Two rectifiers deliver 55 A each at 53.5 V DC. This part gathers their negative outputs and takes them to the distribution bar.

Positions run along one straight line from the first bolt on the distribution bar:
- Distribution bar: M5 bolts at 0 and 15 mm.
- Rectifier posts, 10 mm square, M5: at 146 and 255.8 mm.
- All four seats lie in one plane.
- At 120 mm the line passes through an opening 21 mm wide in an earthed steel wall. Keep at least 2 mm of air on each side.
- Positive posts stand 13 mm from the line on one side.
- Loss at full current: at most 1 W.
- Joints are made once and must stay good for the life of the unit, in indoor air.
- Yearly need: 2,000.

With all seats in one plane and on one line, a flat straight bar does the job without a bend. The steel wall allows 17 mm of width; 16 mm leaves 2.5 mm of air on each side.

The 1 W limit sets the thickness. Copper 16 x 3 mm has 48 mm². The 131 mm that carry 110 A lose 0.58 W and the 110 mm that carry 55 A lose 0.12 W, 0.70 W together. At 2 mm thick the loss would be 1.05 W, so 3 mm it is. Beside the bolt holes the current density rises from 2.3 to 3.5 A/mm², but only over a few millimetres.

The bar is laser-cut from ETP copper sheet, which needs no die at 2,000 a year, then deburred and tinned so the bolted faces do not oxidise. Holes are 5.5 mm to take up the posts' tolerances. The ends run 8 mm past the outer bolts, and the corners are rounded to 1.5 mm.

The part in build123d (millimetres):

```python
"""Negative collector. The first bolt on the distribution bar lies at x = -119, y = 60; the line runs toward +x, and the underside is z = 0."""

from build123d import *

SHEET = 1
CLEAR = {2.2: 2.4, 2.5: 2.7, 3: 3.3, 4: 4.3, 5: 5.5}
WIDTH = 444
WALL_X = WIDTH / 2 - SHEET
WALL_RIB_H = 1.5
BAY_W = 107.4
PARTITION_RIB_H = 1.4
BAY_X = [WALL_X - SHEET - WALL_RIB_H - BAY_W / 2 - k * (BAY_W + SHEET + PARTITION_RIB_H) for k in (0, 1)]
BAR_T = 3
COLLECTOR_W = 16
BAR_END = 8
BAR_R = 1.5
NEGATIVE_Y = 60
NEGATIVE_X = -119
NEGATIVE_POSTS = [(x - 28, NEGATIVE_Y) for x in BAY_X]
LAP_PITCH = 15
NEGATIVE_LAPS = [(NEGATIVE_X + k * LAP_PITCH, NEGATIVE_Y) for k in (0, 1)]


def span(middle, size):
    return middle - size / 2, middle + size / 2


def patch(xs, ys, mode=Mode.ADD):
    with Locations((min(xs), min(ys))):
        Rectangle(abs(xs[1] - xs[0]), abs(ys[1] - ys[0]), align=Align.MIN, mode=mode)


def holes(points, d):
    with Locations(*points):
        Circle(d / 2, mode=Mode.SUBTRACT)


def flat(areas, drills, t, r=1):
    """A flat piece: rectangles joined, corners rounded, and holes as (points, diameter)."""
    with BuildPart() as plate:
        with BuildSketch() as outline:
            for xs, ys in areas:
                patch(xs, ys)
            fillet(outline.vertices(), r)
            for points, d in drills:
                holes(points, d)
        extrude(amount=t)
    return plate.part


bolts = NEGATIVE_LAPS + NEGATIVE_POSTS

xs, ys = zip(*bolts)

result = flat([((min(xs) - BAR_END, max(xs) + BAR_END), span(ys[0], COLLECTOR_W))], [(bolts, CLEAR[5])], BAR_T, BAR_R)
```
